While the aircraft is parked, a removable stay runs from its mast to each rear arm. Design the fitting that holds a stay to the mast, at a height set during assembly. It carries no flight load.

Datum: the axis of the mast, a 31.75 mm tube.
- The stay ends in a rod end with a 24 mm head and a ball 12 mm wide. It lies against one side of your fitting.
- An 8 mm ball lock pin, horizontal and square to the stay, holds it. The pin grips 28 mm, ball included.
- An M8 × 1 inductive sensor with 4 mm range must see the rod end, to show that the stay is still on. The head's neck begins 12 mm from the pin.
- The other stay's fitting is on the same mast, 41 mm higher or lower, centre to centre.

Outdoors; 6 a year.

An adjustable height without holes in the mast calls for a slit collar. It is milled from 6061 in two set-ups, tumbled and painted.

The bore is 31.95 mm, 0.2 over the mast, with a 4.9 mm wall. A 6.35 mm slit runs out through a 26 mm wide ear, where one M6 screw, tapped into the far half, closes it. The collar is 20 mm high, which leaves 21 mm to its neighbour.

On the other side a lug reaches out along the stay. It is 16 mm wide: with the 12 mm ball, that makes the pin's 28 mm grip. The 8.1 mm pin hole is 35.9 mm from the mast's axis, so the rod end's 24 mm head clears the collar by at least 3 mm.

The lug goes on past the pin, to a tapped M8 × 1 hole 13 mm further out. There the sensor faces the neck of the rod end and loses it as soon as the stay is taken off.

The model, in OpenSCAD:

```openscad
// Mast clamp.

$fn = 96;

MAST_D = 31.75;
CLAMP_H = 20;
CLAMP_WALL = 5;
CLAMP_SLIT = 6.35;
CLAMP_EAR = 26;
CLAMP_PLAY = 0.2;
CLAMP_LUG = 20;
CLAMP_LUG_W = 16;
STAY_PIN_D = 8;
STAY_SENSOR_AT = 13;

d = MAST_D;
clamp_lug = d / 2 + CLAMP_LUG;
eps = 0.01;

// A rectangle from x = 0, centred on the x axis, with corners of radius r.
module rounded_bar(length, width, r) {
    translate([r, r - width / 2])
        offset(r = r)
            square([length - 2 * r, width - 2 * r]);
}

module clamp_outline() {
    // fillets of 6 where the lug and the ears meet the ring
    offset(r = -6) offset(delta = 6) {
        circle(d / 2 + CLAMP_WALL);
        rounded_bar(clamp_lug + 9 + STAY_SENSOR_AT, CLAMP_LUG_W, 3);
        mirror([1, 0]) rounded_bar(clamp_lug + 2, CLAMP_EAR, 3);
    }
}

// A hole along -y that starts at the face at y.
module bore(x, y, d, depth) {
    translate([x, y + eps, CLAMP_H / 2])
        rotate([90, 0, 0])
            cylinder(d = d, h = depth + eps);
}

// For the pinch screw, the stay's pin and the stay's sensor.
module clamp_holes() {
    x = 5 - clamp_lug;
    bore(x, CLAMP_EAR / 2, 6.6, CLAMP_EAR / 2);
    mirror([0, 1, 0]) bore(x, CLAMP_EAR / 2, 6, CLAMP_EAR / 2);  // M6 thread
    bore(clamp_lug, CLAMP_LUG_W / 2, STAY_PIN_D + 0.1, CLAMP_LUG_W + 4);
    bore(clamp_lug + STAY_SENSOR_AT, CLAMP_LUG_W / 2, 8, CLAMP_LUG_W + 3);  // M8x1 thread
}

difference() {
    linear_extrude(CLAMP_H) clamp_outline();
    translate([0, 0, -eps])
        cylinder(d = d + CLAMP_PLAY, h = CLAMP_H + 2 * eps);
    translate([-d - CLAMP_LUG, -CLAMP_SLIT / 2, -eps])
        cube([d + CLAMP_LUG, CLAMP_SLIT, CLAMP_H + 2 * eps]);
    clamp_holes();
}
```
